At the foot of a vertical ball screw this part steadies the shaft, carries a brake below and stops the carriage above. With the screw's axis as datum, it holds a 608 bearing (22 × 7 mm) on a journal that starts at its top, a brake 16 mm lower on three M3 screws on a 40 mm circle, and two rubber buffers with M4 studs 32 mm either side and 21 mm in front; it bolts to a spine 16 mm behind, in an 81.1 mm wide seat, by two M5 screws 33 mm either side, and a cover lies 37 mm in front. The carriage weighs 92 N and the drive can press it on with 840 N in work and up to 1,690 N at a stall; the screw is held lengthwise at its top, and 200 blocks are needed a year.

At a stall, 1,690 + 92 = 1,782 N on the buffers, 37 mm in front of the spine, makes 66 N m. The block may be only 16 mm high, so its two M5 screws work on an 8 mm lever and see about 4.1 kN each. C45 steel is three times as stiff as aluminium in that height and gives strong threads; it is milled and blackened.

The block is 81 mm wide, so the spine's seat locates it sideways and puts the bearing under the screw. It ends 30 mm in front of the axis, clear of the cover.

The bearing bore is 8.5 mm deep for a 7 mm bearing. The outer ring can slide, so the screw may grow with heat without being loaded lengthwise. Below it an 18 mm hole passes the shaft. Bending is worst at the spine, where the section is 81 mm wide: 1,782 × 37 / (81 × 16² / 6) gives about 19 MPa.

The model, in FreeCAD:

```python
"""Tail block. The screw's axis stands at x = 0, y = 110; z = 0 is the block's underside, and its front looks to -y."""

import math
import FreeCAD as App
import Part
from FreeCAD import Vector

UP = (0, 0, 1)
DOWN = (0, 0, -1)
FRONT = (0, -1, 0)


def both(size):
    return -size, size


def grid(firsts, seconds):
    return [(u, v) for u in firsts for v in seconds]


def ring(diameter, angles, centre=(0, 0)):
    return [(centre[0] + diameter / 2 * math.cos(math.radians(a)), centre[1] + diameter / 2 * math.sin(math.radians(a))) for a in angles]


def shifted(points, du=0, dv=0):
    return [(u + du, v + dv) for u, v in points]


THREAD_PITCH = {2: 0.4, 2.5: 0.45, 3: 0.5, 4: 0.7, 5: 0.8, 6: 1, 8: 1.25}
THREAD_DEPTH = {2: 5, 2.5: 5, 3: 7, 4: 9, 5: 11.5, 6: 12}
LEAD_IN = 0.5
SIDE_EDGE_R = 2
SPINE_Y = 124
SHOULDER = 2
LIFT_TRAVEL = 180
LIFT_RAIL = dict(length=340, width=15, height=15, waist=11, pitch=60, holes=6, screw=4, hole=4.5, head=7.5, sink=5.3,
                 top=28, gap=4.3, block_w=34, block_l=61.4, steel_l=39.4, along=26, across=26, deep=5)
LIFT_RAIL_X = 33
RAIL_SEAT_Y = SPINE_Y + SHOULDER
CARRIAGE_Z = 410
CARRIAGE_H = 140
CARRIAGE_T = 16
CARRIAGE_BACK = RAIL_SEAT_Y - LIFT_RAIL["top"]
CARRIAGE_Y = CARRIAGE_BACK - CARRIAGE_T
CARRIAGE_MID = CARRIAGE_Y + CARRIAGE_T / 2
BUFFER_H = 15
BUFFERS = grid(both(32), [CARRIAGE_MID - 1])
LIFT_SCREW_Y = 110
TAIL_W, TAIL_T, TAIL_FRONT, TAIL_SCREW_X = 2 * LIFT_RAIL_X + LIFT_RAIL["width"], 16, 80, 33  # the width fits the spine's seat, which is 81.1 wide
TAIL_TOP = CARRIAGE_Z - CARRIAGE_H / 2 - LIFT_TRAVEL - BUFFER_H
TAIL_Z = TAIL_TOP - TAIL_T
TAIL_SCREWS = grid(both(TAIL_SCREW_X), [TAIL_Z + TAIL_T / 2])
TAIL_BEARING_D = 22
TAIL_BEARING_T = 7
TAIL_HOLE = 18
TAIL_FLOAT = 1.5
BRAKE_SCREWS = ring(40, (30, 150, 270))


def seats(way, level, points):
    """Places on a face across one axis, for holes or screws that go in along way."""
    axis = [abs(c) for c in way].index(1)
    return [(Vector(*p[:axis], level, *p[axis:]), Vector(*way)) for p in points]


def bored(body, places, diameter, depth, lead_in=0):
    for point, way in places:
        body = body.cut(Part.makeCylinder(diameter / 2, depth, point, way))
        if lead_in:
            body = body.cut(Part.makeCone(diameter / 2 + lead_in, diameter / 2, lead_in, point, way))
    return body


def tapped(body, places, size, depth=None):
    depth = depth or THREAD_DEPTH[size]
    body = bored(body, places, size, depth)
    return bored(body, places, size - THREAD_PITCH[size], depth + 2 * THREAD_PITCH[size])


block = Part.makeBox(TAIL_W, RAIL_SEAT_Y - TAIL_FRONT, TAIL_T, Vector(-TAIL_W / 2, TAIL_FRONT, 0))
front_edges = [e for e in block.Edges
               if abs(e.CenterOfMass.y - TAIL_FRONT) < 1e-6 and abs(e.CenterOfMass.z - TAIL_T / 2) < 1e-6]
block = block.makeFillet(SIDE_EDGE_R, front_edges)
block = bored(block, seats(DOWN, TAIL_T, [(0, LIFT_SCREW_Y)]), TAIL_HOLE, TAIL_T)
block = bored(block, seats(DOWN, TAIL_T, [(0, LIFT_SCREW_Y)]), TAIL_BEARING_D, TAIL_BEARING_T + TAIL_FLOAT, LEAD_IN)  # the bearing floats
block = bored(block, seats(DOWN, TAIL_T, BUFFERS), 4, TAIL_T)
block = tapped(block, seats(UP, 0, shifted(BRAKE_SCREWS, 0, LIFT_SCREW_Y)), 3)
block = tapped(block, seats(FRONT, RAIL_SEAT_Y, shifted(TAIL_SCREWS, 0, -TAIL_Z)), 5)

result = block
Part.show(result)
```
